The speed levers of our jig borer swing on a common fixed stud of 24.95 mm. This hub joins a hand lever to a tail rod that works the gearbox linkage. It serves two of the four levers, so we need 80 a year.

Four hubs stand side by side on the stud at a pitch of 14 mm and must swing independently, these two by about 30°.

The hand lever is a 12 mm rod with an M10 end, 16 mm long, and must seat on its shoulder 38 mm from the stud's axis. The tail is a 10.04 mm rod that starts 22 mm from the axis. Seen by the operator, it points 175° clockwise from the lever in one place and 116° in the other. Both rods lie in the hub's mid-plane.

We estimate the hand force at 40 N, 336 mm from the stud, still to be tested. The hubs run dry inside a cover.

Each hub is a flat disc, because the stack leaves only 14 mm. It is 13.95 mm thick, which keeps 0.05 mm between neighbours. A 10 mm hole through its mid-plane leaves about 2 mm of steel on each side.

The diameter of 80 mm gives the tail a seat 18 mm long, from 22 mm out to the rim. At 60 mm it would have only 8 mm to resist the hand's 40 N × 0.336 m = 13 N m.

A round rim would not seat the lever's shoulder, so a flat is milled 38 mm from the axis. The M10 thread behind it runs 18 mm deep for the 16 mm end. Its core hole stops 4.5 mm short of the stud's bore.

Both tail seats, at 175° and 116°, are reamed in every hub, and one stays empty. That makes 80 equal pieces from one jig. The disc is turned from C45 bar.

The part in build123d (millimetres):

```python
"""Selector hub AC. With a seat for the tail of each of two stages."""

import math
from collections import namedtuple
from build123d import *

UP = (0, 0, 1)
REAR = (1, 0, 0)
FRONT = (-1, 0, 0)
LEFT = (0, 1, 0)
RIGHT = (0, -1, 0)
CUT = Mode.SUBTRACT
PLAY = 0.05
SELECTOR_PAD_Y = -668
CLUTCH_AT = (126, -508, 305)
SELECTOR_X = 400
SELECTOR_Z = 325
SPEED_LEVERS = [(-10, 20, 44), (0, 20, 16), (50, 78, 30), (78, 34, 2)]  # degrees above the front in high and in low gear, place along the stud
SELECTOR_HUB_D = 80
SELECTOR_HUB_W = 14
GEAR_STAGES = [((40, 40), (35, 45)), ((40, 40), (30, 50)), ((40, 40), (22, 58)), ((52, 28), (17, 63))]  # high pair, low pair
SHIFT = 42
SHIFT_WAYS = (1, -1, 1, 1)
SHIFT_ROD_AT = [(565, 395), (515, 125), (540, 395), (490, 125)]
ROD_EYE = 270
ROCKER_ARMS = (112, 216, 130, 110)
ROCKER_T = 8
LINK_L = 218


def on(point, way=UP, turn=0):
    """The place at point whose z runs along way; its x is the machine's x, or y where way is along x."""
    return Plane(point, x_dir=LEFT if way in (REAR, FRONT) else REAR, z_dir=way).location * Rot(0, 0, turn)


def polar(radius, degrees):
    return radius * math.cos(math.radians(degrees)), radius * math.sin(math.radians(degrees))


def linked(eye, arm):
    """The angle, from +y about the clutch shaft, of an arm whose link ends at eye (y, z)."""
    dy, dz = eye[0] - CLUTCH_AT[1], eye[1] - CLUTCH_AT[2]
    span = math.hypot(dy, dz)
    return math.degrees(math.atan2(dz, dy) + math.copysign(math.acos((arm ** 2 + span ** 2 - LINK_L ** 2) / (2 * arm * span)), dz))


def link_place(x, side, eye, arm):
    """A link that lies beside an arm and its rod, from the arm's pin toward the rod's eye."""
    dy, dz = polar(arm, linked(eye, arm))
    pin = Vector(x + side * ROCKER_T / 2, CLUTCH_AT[1] + dy, CLUTCH_AT[2] + dz)
    return Plane(pin, x_dir=Vector(pin.X, *eye) - pin, z_dir=(side, 0, 0)).location


Linkage = namedtuple("Linkage", "tail tail_turn slot slot_span arm link swing")


def linkage(stage):
    """A speed lever's ball-ended tail works in the slot of a rocker, whose other arm draws the shift rod by a link."""
    (high, low, station), (x, z), way, arm = SPEED_LEVERS[stage], SHIFT_ROD_AT[stage], SHIFT_WAYS[stage], ROCKER_ARMS[stage]
    half, reach, rise = (low - high) / 2, CLUTCH_AT[1] - SELECTOR_PAD_Y + station + SELECTOR_HUB_W / 2, SELECTOR_Z - CLUTCH_AT[2]
    tail = round(2 * (x - SELECTOR_X) / (1 + math.cos(math.radians(half))))
    throw = polar(tail, half)[1]
    eyes = [(-ROD_EYE - shift, z) for shift in (0, SHIFT)[::way]]
    slot = 180 - math.degrees(math.atan2(rise + throw, reach))
    shifted = reach * math.tan(math.radians(180 - slot - linked(eyes[1], arm) + linked(eyes[0], arm))) - rise
    return Linkage(tail, high + half - 180, slot, (reach, math.hypot(reach, rise + abs(throw))), linked(eyes[0], arm), link_place(x, 1 if stage < 2 else -1, eyes[0], arm),
                   half - math.degrees(math.asin(shifted / tail)))


BED = Location()
SELECTOR = on((SELECTOR_X, SELECTOR_PAD_Y, SELECTOR_Z), RIGHT)
SELECTOR_HUBS = [SELECTOR * Pos(0, 0, along) * Rot(0, 0, 180 - angle) for angle, _, along in SPEED_LEVERS]
LINKAGES = [linkage(stage) for stage in range(len(GEAR_STAGES))]
TAILS = [hub * Rot(0, 0, size.tail_turn) * on((0, 0, SELECTOR_HUB_W / 2), REAR) for hub, size in zip(SELECTOR_HUBS, LINKAGES)]


def outline(points, plane=Plane.XY):
    """A face through corners (u, v) or (u, v, radius)."""
    corners = []
    for k, point in enumerate(points):
        here, radius = Vector(point[:2]), point[2] if len(point) > 2 else 0
        a, b = ((Vector(points[j % len(points)][:2]) - here).normalized() for j in (k - 1, k + 1))
        half = math.radians(a.get_angle(b)) / 2
        corners.append([here + a * radius / math.tan(half), here + (a + b).normalized() * radius * (1 / math.sin(half) - 1), here + b * radius / math.tan(half)] if radius else [here])
    edges = []
    for k, corner in enumerate(corners):
        if (corner[0] - corners[k - 1][-1]).length > 1e-6:
            edges.append(Edge.make_line(corners[k - 1][-1], corner[0]))
        if len(corner) > 1:
            edges.append(Edge.make_three_point_arc(*corner))
    return plane * Face(Wire(edges))


def both(half):
    return -half, half


def block(xs, ys, zs, edge=0, mode=Mode.ADD, place=BED):
    """A box between limits; edge rounds all its edges."""
    with BuildPart() as feature:
        with Locations((sum(xs) / 2, sum(ys) / 2, sum(zs) / 2)):
            Box(*(abs(b - a) for a, b in (xs, ys, zs)))
        if edge:
            fillet(feature.edges(), edge)
    add(place * feature.part, mode=mode)


def turned(points, place=BED, mode=Mode.ADD):
    """A half section (r, z) revolved about the z of place."""
    with BuildPart() as feature:
        revolve(outline(points, Plane.XZ), Axis.Z)
    add(place * feature.part, mode=mode)


def boss(diameter, start, end, place=BED, edge=0, mode=Mode.ADD):
    turned([(0, start), (diameter / 2, start), (diameter / 2, end, edge), (0, end)], place, mode)


def bore(diameter, start, end, place=BED):
    boss(diameter, start, end, place, mode=CUT)


def stepped(start, steps, place=BED, lead=0.8, mode=Mode.ADD, blind=0):
    """A shaft along z through steps (diameter, end), chamfered at both ends; as a cut, a stepped bore with lead-ins, blind at its start (-1) or end (1)."""
    points, z = [], start
    for diameter, end in steps:
        points += [(diameter / 2, z), (diameter / 2, end)]
        z = end
    (r0, _), (r1, _), side = points[0], points[-1], lead if mode == CUT else -lead
    first = points[:1] if blind < 0 else [(r0 + side, start), (r0, start + lead)]
    last = points[-1:] if blind > 0 else [(r1, z - lead), (r1 + side, z)]
    turned([(0, start), *first, *points[1:-1], *last, (0, z)], place, mode)


HUB_SOCKET = 22  # levers and tails end at this radius
HUB_STAGES = {"Selector hub AC": (0, 2), "Selector hub BD": (1, 3)}
name = "Selector hub AC"

with BuildPart() as hub:
    stepped(0, [(SELECTOR_HUB_D, SELECTOR_HUB_W - PLAY)], lead=0.5)
    stepped(0, [(25, SELECTOR_HUB_W - PLAY)], lead=0.5, mode=CUT)
    block((SELECTOR_HUB_D / 2 - 2, SELECTOR_HUB_D), both(20), (0, SELECTOR_HUB_W), mode=CUT)
    turned([(0, HUB_SOCKET - 5), (4.25, HUB_SOCKET - 5), (4.25, HUB_SOCKET - 2), (5, HUB_SOCKET - 2), (5, 50), (0, 50)], on((0, 0, SELECTOR_HUB_W / 2), REAR), CUT)
    for stage in HUB_STAGES[name]:
        bore(10, HUB_SOCKET, SELECTOR_HUB_D, SELECTOR_HUBS[stage].inverse() * TAILS[stage])

result = hub.part
```
